The little spindle that carries a model Moon needs its upper bearing. Heights are along the spindle, from where its axis crosses a drive shaft. The spindle has a 3 mm shoulder facing up at 16.7 mm and a 2.45 mm journal above it; a cap sits on it from 28.3 mm. A flat brass plate, 1.2 mm thick, stands parallel to the spindle with its near face 7.3 mm away. It is free from 2 to 14.5 mm to one side of the spindle's line, between 7.5 mm height and its top edge at 15.6 mm. The Moon hangs 64 mm out from the spindle and 63 mm below that crossing, and a pupil may pull it up or sideways with 4 N. The spindle's foot turns in a bearing at 2 mm height. The bearing goes on last, from above, and must come off for service. We build 200 a year.

The plate lies to one side and ends below the bearing's height, so I hook a folded bracket over its top edge. A cheek 11.5 mm wide lies on the plate's far face, and a leg reaches back over the edge and slants across to the spindle, ending in a 7 mm round eye.

The leg's underside is at 16.8 mm, which leaves the shoulder 0.1 mm of play and stops the spindle lifting. Pulled up with 4 N at 64 mm, the Moon also levers the eye sideways with 256/15.4 = 17 N. Together they put 4 × 9.1 + 17 × 5.4 = 128 N·mm on the cheek at its screw holes, or 74 MPa in 1.21 mm brass sheet, which it takes.

Two M2 screws, 5.4 mm apart, hold the cheek, so it can be taken off. Their 2.2 mm holes let the bearing settle in line before they are tightened. The blank is laser-cut and bent once at 1 mm radius, and the 2.5 mm bearing is reamed afterwards.

CAD program (FreeCAD, mm):

```python
"""Spindle bracket."""

import math

import FreeCAD as App
import Part
from FreeCAD import Vector

BRASS = 1.21
BEND_R = 1
MODULE = 0.5
CROSS_TEETH = 23
WORM_D = 9
HEAD_FACE = 1.75
CROSS_Y = (CROSS_TEETH * MODULE + WORM_D) / 2
SPINDLE_BRACKET_Z = 16.8
BRACKET_SCREWS = [(-11.6, 12), (-6.2, 12)]

left, right, front = -14.5, -3, HEAD_FACE - BRASS - CROSS_Y

# Centre of the bend, in y and z
hinge_y = front + BRASS + BEND_R
hinge_z = SPINDLE_BRACKET_Z - BEND_R
outer_r = BEND_R + BRASS
diagonal = math.sqrt(0.5)

# Cheek with the bend at its top
outer_bottom = Vector(left, front, hinge_z - 7)
outer_start = Vector(left, front, hinge_z)
outer_mid = Vector(left, hinge_y - outer_r * diagonal, hinge_z + outer_r * diagonal)
outer_end = Vector(left, hinge_y, hinge_z + outer_r)
inner_end = Vector(left, hinge_y, SPINDLE_BRACKET_Z)
inner_mid = Vector(left, hinge_y - BEND_R * diagonal, hinge_z + BEND_R * diagonal)
inner_start = Vector(left, front + BRASS, hinge_z)
inner_bottom = Vector(left, front + BRASS, hinge_z - 7)
profile = Part.Wire([
    Part.LineSegment(outer_bottom, outer_start).toShape(),
    Part.Arc(outer_start, outer_mid, outer_end).toShape(),
    Part.LineSegment(outer_end, inner_end).toShape(),
    Part.Arc(inner_end, inner_mid, inner_start).toShape(),
    Part.LineSegment(inner_start, inner_bottom).toShape(),
    Part.LineSegment(inner_bottom, outer_bottom).toShape(),
])
cheek = Part.Face(profile).extrude(Vector(right - left, 0, 0))

# Top plate with the spindle eye
outline = [
    (right, hinge_y),
    (left, hinge_y),
    (left, hinge_y + 1),
    (-1.4, 3.2),
    (0, 0),
    (2.6, -2.3),
]
points = [Vector(x, y, SPINDLE_BRACKET_Z) for x, y in outline]
plate = Part.Face(Part.makePolygon(points + points[:1])).extrude(Vector(0, 0, BRASS))
eye_base = Vector(0, 0, SPINDLE_BRACKET_Z)
plate = plate.fuse(Part.makeCylinder(3.5, BRASS, eye_base))
plate = plate.cut(Part.makeCylinder(1.25, BRASS, eye_base))

result = cheek.fuse(plate)
for x, z in BRACKET_SCREWS:
    screw_hole = Part.makeCylinder(2.2 / 2, BRASS, Vector(x, front, z), Vector(0, 1, 0))
    result = result.cut(screw_hole)

result = result.removeSplitter()
Part.show(result)
```
